This housing holds the motor of a large robot joint and ties it to gear, brake and link. The gear's peak torque is 330 N m. Need: 120 a year.

Distances run back from the gear ring's rear face, in mm:

- Gear ring: 110 across, twelve M5 screws on a 100 circle.
- Front shield: rim 89 × 2.5, directly behind the ring.
- Stator: 85 across, from 14 to 37; windings stand 5.5 out at both ends.
- Link wall: seat at 10, with a hole of 90.04. Eight of the screws come through it. The other four must hold the drive together beforehand, with heads below the seat.
- Rear bearing: 42 × 7, from 44 to 51 with the nominal shim of 0.8 behind it. The shim is chosen from 0.5 to 1.1 at assembly, to set the end play, and the bearing's place shifts with it.
- Brake: seat at 53, three M3 on a 68 circle.
- A cooling cup with a bore of 79 laps the last 5.5 and brings 6.6 W.
- Round the flange: in one joint the link's bore of 117.08, in the other a ring with a bore of 117.06, bonded on from 1.5 to 10.

The motor's leads, a bundle 8.5 wide, leave at the rear. Rotor and gear must run true to each other.

Gear ring, shield, stator and bearing all need one common axis, so the housing is a turned piece with its seats in line. 6061 machines well and leads the heat of motor and cooling cup into the link.

At the front a flange, 117 mm across, has a lip 2.5 high that centres the gear ring. Four of its twelve holes are counterbored 6 deep, so that those heads lie under the link's seat.

Behind it the can is 90 outside and 85.06 inside, a wall of 2.5 mm; the stator is bonded in against a shoulder. The end wall is 9 thick. It holds the rear bearing with room for its shim, and gives the brake's M3 threads their depth.

The last 6 mm outside are turned down to 78.85 for the cooling cup, with just enough play for thermal paste. A 10 mm notch through the rear edge lets the leads out.

The model, in build123d:

```python
"""Large motor housing. z = 0 is the gear ring's front face and z runs toward the output, so the ring's rear face, from which the brief measures back, lies at z = -14."""

import math
from dataclasses import dataclass
from functools import cache
from build123d import *

CLEAR = {2: 2.2, 3: 3.4, 4: 4.5, 5: 5.5, 6: 6.6, 8: 9}
SINK = {3: 6, 4: 7.5, 5: 9, 6: 11, 8: 15}  # counterbores for ISO 4762 heads
EDGE = 0.3
LEAD = 0.5
BOND = 0.06
SPLINE_BOLTS = 12
SHIM = 0.2
TUBE_FLANGE = 3
SHIELD = 4
SHIELD_RIM = 2.5
SPLINE_LIP = 2.5
NIP = 0.03
ROLLER_W = 8
ROLLER_RINGS = 16
SENSOR_PROUD = 3.5
BALL_SHIM = 0.8
ENCODER_H = 5
ENCODER_POST = 12.5
TAIL_BEARING = (24.5, 28, 6.2, 10.2)
LEAD_NOTCH = 10  # the motor's leads leave its housing here
SPREADER_LAP = 6
PASTE = 0.15  # play between the cooling cup's skirt and the motor housing, on the diameter
INSULATOR_T = 0.5
BRAKE_START = 90


@dataclass(frozen=True, eq=False)
class ServoBoard:
    """The round board behind a drive. Sockets: angle, radius of the mouth, height of the lead, how far the plug stands out. Those at the bore face inward."""
    name: str
    d: float
    phase_d: float  # the motor's three cores, and their pitch in the plug
    phase_pitch: float
    sockets: dict


DRIVE_BOARD = ServoBoard("Drive board", 74, 2.1, 3.5, {  # cores of 1.5 mm2
    "motor": (0, 36, 2.6, 7), "brake": (48, 35.5, 1.3, 1), "thermistor": (-28, 36, 2, 1), "encoder": (205, 35.5, 2, 1), "rim power": (145, 36, 2.6, 7), "rim bus": (114, 35, 1.4, 1),
    "bore power": (238, 17, 2.6, 7), "bore bus": (294, 12.5, 1.4, 1), "gauge": (95, 13, 2, 1)})
WRIST_BOARD = ServoBoard("Wrist board", 66, 1.2, 4, {  # cores of 0.5 mm2; plugged up, it passes the pilot in the wrist housing
    "motor": (0, 31, 1.3, 1), "brake": (34, 31.5, 1.3, 1), "thermistor": (-31, 31.5, 2, 1), "encoder": (208, 31.5, 2, 1), "rim power": (146, 31, 1.4, 1), "rim bus": (111, 31, 1.4, 1),
    "bore power": (238, 12.5, 1.4, 1), "bore bus": (312, 12.5, 1.4, 1), "gauge": (95, 13, 2, 1), "tool": (166, 12.5, 1.4, 1)})


@dataclass(frozen=True)
class Drive:
    """One size of joint drive. Its z runs toward the output, from the circular spline's seat."""
    name: str
    gear: int  # strain wave set: size, ratio, circular spline, its screws, pitch circle, cup and boss
    ratio: int
    spline_d: float
    spline_w: float
    circle: float
    bolt: int
    teeth_d: float
    cup_l: float
    boss_d: float
    boss_bore: float
    boss_circle: float
    boss_t: float
    stator_d: float  # frameless motor
    stack: float
    winding: float
    gap_d: float
    rotor_bore: float
    tube_d: float  # cable tube
    tube_bore: float
    shaft_d: float  # rotor bearings and shaft seal
    ball_d: float
    ball_w: float
    seal_d: float
    roller_d: float  # crossed roller bearing's bore
    plate: float  # torque sensor
    hub_d: float
    hub_t: float
    rim_d: float
    skirt_bore: float
    out_circle: float
    spoke: float  # at peak torque 120 MPa at most in the fillets; the spokes yield at four times that torque, long after the gear's teeth slip
    spoke_fillet: float
    body_d: float  # housings
    neck_d: float
    floor: float
    can_d: float
    flange_d: float
    flange_t: float
    flange_sink: float
    ring_d: float  # bearing ring
    ring_t: float
    ring_circle: float
    ring_screws: int
    brake_d: float
    brake_l: float
    brake_circle: float
    bulkhead: float  # the link's walls that the screws pass
    out_grip: float
    lengths: tuple  # screws: spline, mount, cup, output, bearing ring; the output's dowel
    flanged: bool = False  # mounted by a flange at the output, not by the spline's screws

    hub_z = property(lambda s: s.cup_l + SHIM)
    top = property(lambda s: s.hub_z + s.plate)
    face = property(lambda s: s.top - SHIM)
    ring_top = property(lambda s: s.top - SENSOR_PROUD)
    roller_top = property(lambda s: s.ring_top - s.ring_t)
    roller_z = property(lambda s: s.roller_top - ROLLER_W)
    ring_seat = property(lambda s: s.roller_top - RING_PILOT)
    roller_od = property(lambda s: s.roller_d + ROLLER_RINGS)
    sensor_d = property(lambda s: s.roller_d + 5)
    lock_d = property(lambda s: s.roller_d - 2)
    spanner_circle = property(lambda s: s.roller_d + 2.4)
    collar_z = property(lambda s: s.roller_z - (2 if s.flanged else 4))
    tube_z = property(lambda s: s.cup_l - s.boss_t - TUBE_FLANGE)
    seat = property(lambda s: -s.spline_w - s.flange_t)
    shield_d = property(lambda s: math.ceil(max(s.stator_d, s.teeth_d) + 4))
    shield_seat = property(lambda s: -s.spline_w - SHIELD_RIM)
    shield_z = property(lambda s: -s.spline_w - SHIELD)
    front_ball = property(lambda s: s.shield_z - 1 - s.ball_w)
    stack_z = property(lambda s: s.front_ball - 2 - s.stack)
    wall_z = property(lambda s: s.stack_z - s.winding - 1.5)
    rear_ball = property(lambda s: s.wall_z - s.ball_w)
    back = property(lambda s: s.rear_ball - 2)
    brake_z = property(lambda s: s.back - s.brake_l)
    tail = property(lambda s: s.brake_z - ENCODER_H)
    tube_end = property(lambda s: s.brake_z - TAIL_BEARING[3])
    board_z = property(lambda s: s.brake_z - ENCODER_POST)
    board = property(lambda s: WRIST_BOARD if s.flanged else DRIVE_BOARD)
    gauge_board_z = property(lambda s: s.hub_z + s.hub_t + INSULATOR_T)
    wave_bore = property(lambda s: s.shaft_d - 2)
    brake_bore = property(lambda s: s.shaft_d - 1)
    magnet_bore = property(lambda s: s.shaft_d - 2.5)
    tail_d = property(lambda s: s.tube_d - 0.5)
    roller_floor = property(lambda s: s.roller_z + NIP - SHIM)
    spreader_seat = property(lambda s: s.brake_d + 1)
    rear_d = property(lambda s: s.brake_d + (0 if s.flanged else 5.5))  # over the brake, or over the heat spreader round it


LARGE = Drive("Large", gear=32, ratio=120, spline_d=110, spline_w=14, circle=100, bolt=5, teeth_d=81.3, cup_l=23.8, boss_d=52, boss_bore=26, boss_circle=40, boss_t=8.2,
              stator_d=85, stack=23, winding=5.5, gap_d=63, rotor_bore=51, tube_d=22, tube_bore=18, shaft_d=30, ball_d=42, ball_w=7, seal_d=40,
              roller_d=90, plate=11, hub_d=50, hub_t=9, rim_d=66, skirt_bore=83, out_circle=76, spoke=14, spoke_fillet=1.7,
              body_d=117, neck_d=115, floor=12, can_d=90, flange_d=117, flange_t=10, flange_sink=6, ring_d=117, ring_t=6, ring_circle=111, ring_screws=20,
              brake_d=78, brake_l=16, brake_circle=68, bulkhead=9, out_grip=7, lengths=(25, 40, 20, 16, 12, 10))
SHORT_ANGLES = [k * 360 / SPLINE_BOLTS for k in range(SPLINE_BOLTS) if k % 3 == 0]  # these screws hold a drive together
RING_PILOT = 1.5
UP = (Align.CENTER, Align.CENTER, Align.MIN)


def polar(r, angle):
    return r * math.cos(math.radians(angle)), r * math.sin(math.radians(angle))


def spaced(count, start=0):
    return [start + k * 360 / count for k in range(count)]


def around(d, angles, z=0):
    """Places on a bolt circle."""
    return [Pos(*polar(d / 2, a), z) for a in angles]


def corners(rows):
    """A turned outline as (radius, z), from rows of (diameter, z) or (diameter, z, chamfer)."""
    plain, out = [(row[0] / 2, row[1]) for row in rows], []
    for k, row in enumerate(rows):
        here = plain[k]
        if len(row) == 2:
            out.append(here)
            continue
        for other in (plain[k - 1], plain[(k + 1) % len(rows)]):
            share = row[2] / math.dist(here, other)
            out.append((here[0] + (other[0] - here[0]) * share, here[1] + (other[1] - here[1]) * share))
    return out


def outline(rows):
    with BuildSketch(Plane.XZ) as half:
        with BuildLine():
            Polyline(*corners(rows), close=True)
        make_face()
    return half.sketch


def ball_shoulders(s):
    """What a rotor bearing's inner and outer ring may stand against."""
    return s.shaft_d + 0.3 * (s.ball_d - s.shaft_d), s.ball_d - 0.35 * (s.ball_d - s.shaft_d)


def motor_housing_rows(s):
    lip, room, shim = -s.spline_w + SPLINE_LIP, s.stator_d - 3.2, s.rear_ball - BALL_SHIM
    step = s.back + SPREADER_LAP
    rear = [(s.can_d, s.back, LEAD)] if s.flanged else [(s.can_d, step, LEAD), (s.spreader_seat - PASTE, step), (s.spreader_seat - PASTE, s.back, LEAD)]
    return [(s.spline_d + 0.02, lip, EDGE), (s.flange_d, lip, LEAD), (s.flange_d, s.seat, LEAD), (s.can_d, s.seat), *rear, (ball_shoulders(s)[1], s.back, EDGE), (ball_shoulders(s)[1], shim),
            (s.ball_d + 0.02, shim), (s.ball_d + 0.02, s.wall_z, EDGE), (room, s.wall_z), (room, s.stack_z), (s.stator_d + BOND, s.stack_z), (s.stator_d + BOND, s.shield_seat, EDGE),
            (s.shield_d + 0.02, s.shield_seat), (s.shield_d + 0.02, -s.spline_w, EDGE), (s.spline_d + 0.02, -s.spline_w)]


def sunk_angles(s):
    return spaced(SPLINE_BOLTS) if s.flanged else SHORT_ANGLES


def notch_floor(s):
    return s.wall_z + 4


@cache
def lead_notch(s):
    with BuildSketch() as notch:
        with Locations((s.can_d / 2 + 2, 0)):
            SlotOverall(s.can_d - s.stator_d + 18, LEAD_NOTCH)
    return notch.sketch


s = LARGE

with BuildPart() as housing:
    revolve(outline(motor_housing_rows(s)), Axis.Z)
    with Locations(*around(s.circle, spaced(SPLINE_BOLTS))):
        Hole(CLEAR[s.bolt] / 2)
    with Locations(*around(s.circle, sunk_angles(s), s.seat)):
        Cylinder(SINK[s.bolt] / 2, s.flange_sink, align=UP, mode=Mode.SUBTRACT)
    with Locations(*around(s.brake_circle, spaced(3, BRAKE_START), s.back)):
        Cylinder(3 / 2, s.wall_z - s.back, align=UP, mode=Mode.SUBTRACT)
    extrude(Pos(0, 0, s.back) * lead_notch(s), notch_floor(s) - s.back, mode=Mode.SUBTRACT)

result = housing.part
```
